The tail of a ball screw slides in and out of a knee actuator, beside loose cables under a cover. We need a guard round it.

Measure along the screw from the actuator's pivot; the tail points to the negative side. The tail ends in a washer of 15 mm diameter, which travels between −63 and −130, the latter at the joint's mechanical stop. The guard mounts in a plastic housing with a round socket of 20.2 mm bore, from −78 to a shoulder at −63.

It must not touch the washer and carries no load beyond a cable leaning on it. It moves with the leg, so keep it light. Each machine has two, which makes 80 a year.

A guard without load can be plain stock tube, sawn to length. Aluminium 20 × 1 keeps it light: about 12 g.

The outside diameter of 20 mm suits the 20.2 mm socket and leaves 0.1 mm all round for adhesive. The 18 mm bore gives the 15 mm washer 1.5 mm of clearance on every side, so the tube never guides the screw and wear doesn't matter.

The length is 72 mm. Of this, 15 mm sits in the socket, up to its shoulder. The free end reaches −135, so the washer stays 5 mm inside the tube even at the joint's stop and can't catch a cable on its way back. Both ends are open, and the tube needs no holes or threads. Left as sawn, its ends would be sharp and could cut a cable that leans on them, so both are deburred, inside and outside, with a chamfer of 0.3 mm. That leaves 0.4 mm of the 1 mm wall flat, enough to seat on the socket's shoulder.

The model, in build123d:

```python
"""Knee guide cylinder."""

import math
from functools import cache
from build123d import *

def outline(corners):
    """A face through corners (p, q), or (p, q, radius) where they are rounded."""
    points, stations = [Vector(c[0], c[1]) for c in corners], []
    for k, (corner, here) in enumerate(zip(corners, points)):
        if len(corner) < 3 or not corner[2]:
            stations.append((here, None, here))
            continue
        back, on = (points[k - 1] - here).normalized(), (points[(k + 1) % len(points)] - here).normalized()
        half = math.acos(back.dot(on)) / 2
        run, rise = corner[2] / math.tan(half), corner[2] / math.sin(half) - corner[2]
        stations.append((here + back * run, here + (back + on).normalized() * rise, here + on * run))
    edges = []
    for (first, middle, last), following in zip(stations, stations[1:] + stations[:1]):
        if middle is not None:
            edges.append(Edge.make_three_point_arc(first, middle, last))
        if (following[0] - last).length > 1e-5:
            edges.append(Edge.make_line(last, following[0]))
    return Face(Wire(edges))


def turned(*profile):
    """A body of revolution about z through (diameter, z), or (diameter, z, corner radius)."""
    revolve(Plane.XZ * outline([(p[0] / 2, *p[1:]) for p in profile]), Axis.Z)


def ring(outer, bore, span):
    turned((bore, span[0]), (outer, span[0]), (outer, span[1]), (bore, span[1]))


@cache
def make_knee_guide_cylinder():
    with BuildPart() as piece:
        ring(20, 18, (-135, -63))  # from the free end to the socket's shoulder, measured from the actuator's pivot
        chamfer(edges().filter_by(GeomType.CIRCLE), 0.3)  # deburrs both sawn ends, inside and outside, to spare the cables
    return piece.part


result = make_knee_guide_cylinder()
```
